The joint between a motor's rear housing and its plastic end cap must keep out coolant to IP65, and this gasket seals it. About the motor's axis, both rims follow a cross 128 mm over flats with 85 mm arms, 4 mm radii on the outer corners and 6 mm radii in the inner corners; the walls are about 3 mm thick, and at each peg both have a post that reaches about 4 mm inward from the peg's centre. Eight pegs of 5.6 mm diameter, at (±59.5, ±38) and (±38, ±59.5), cross the joint, hold the gap at 2.3 mm and surround the screws. Between screws, up to 76 mm apart, the cap can bow slightly. Oil is present and the housing reaches about 105 °C. Each motor takes one, so 20,000 a year.

Oil and 105 °C point to FKM, and a flat outline can be cut from solid sheet on a steel-rule die.

The sheet is 3 mm thick, so the 2.3 mm gap squeezes it by 0.7 mm, or 23%. A thinner sheet at the same percentage would have less travel to follow the cap where it bows between screws.

The outer edge stays 0.2 mm inside the rims. Along the flats the band is 3.4 mm wide, which covers the wall and overhangs slightly inside. At each peg it widens into an ear round a 5.6 mm hole, with 1.5 mm of rubber left toward the outside. The holes also hold the gasket in place on the cap's pegs during assembly.

The model, in build123d:

```python
"""Cap gasket."""

import math
from build123d import *

HALF = 64  # the rims, from the axis to a flat
ARM = 42.5  # half the width of an arm of the cross
ARM_R = 4
RELIEF_R = 6
CAP_GASKET_T = 3
CAP_SCREW_AT = (59.5, 38)  # a screw in both corners of each arm of the cross, so that the gasket can't lift one
CAP_PEG_D = 5.6


def polar(radius, angle):
    return radius * math.cos(math.radians(angle)), radius * math.sin(math.radians(angle))


def swung(corners, angle):
    """Corners (x, y, radius) turned about the axis."""
    c, s = polar(1, angle)
    return [(x * c - y * s, x * s + y * c, r) for x, y, r in corners]


def all_round(corners, count):
    return [corner for k in range(count) for corner in swung(corners, k * 360 / count)]


def mirrored(corners):
    """The upper half of an outline, closed by its mirror image in the x axis."""
    return [(x, -y, r) for x, y, r in reversed(corners)] + corners


def rounded(corners):
    """A sketch from corners (x, y, radius)."""
    with BuildSketch() as outline:
        Polygon(*[corner[:2] for corner in corners], align=None)
        for radius in sorted({r for _, _, r in corners if r}):
            spots = [(x, y) for x, y, r in corners if r == radius]
            fillet([v for v in outline.vertices() if any(math.dist((v.X, v.Y), s) < 1e-4 for s in spots)], radius)
    return outline.sketch


def cross(grow=0.0, relieve=0.0):
    """The rims' outline, grown or shrunk; its inner corners may be set further in."""
    half, arm, corner = HALF + grow, ARM + grow - relieve, max(ARM_R + grow, 3)
    return all_round([(half, arm, corner), (arm, arm, RELIEF_R - grow), (arm, half, corner)], 4)


CAP_SCREWS = [(x, y) for x, y, _ in all_round(mirrored([(*CAP_SCREW_AT, 0)]), 4)]


def cap_gasket_outlines():
    (x, y), width, reach = CAP_SCREW_AT, 3.6, 5.5
    half, arm = HALF - width, ARM - width
    ear = [(half, y - reach, 1), (x - reach, y - reach, 4), (x - reach, arm, 0.8)]
    quarter = [*ear, (arm, arm, RELIEF_R + width), *swung(mirrored(ear)[:len(ear)], 90)]
    return cross(-0.2), all_round(quarter, 4)


def gasket(thickness, outline, opening, holes=(), hole_d=0):
    with BuildPart() as sheet:
        with BuildSketch():
            add(rounded(outline))
            add(rounded(opening), mode=Mode.SUBTRACT)
            for centre in holes:
                with Locations(centre):
                    Circle(hole_d / 2, mode=Mode.SUBTRACT)
        extrude(amount=thickness)
    return sheet.part


CAP_GASKET = (*cap_gasket_outlines(), CAP_SCREWS, CAP_PEG_D)

result = gasket(CAP_GASKET_T, *CAP_GASKET)
```
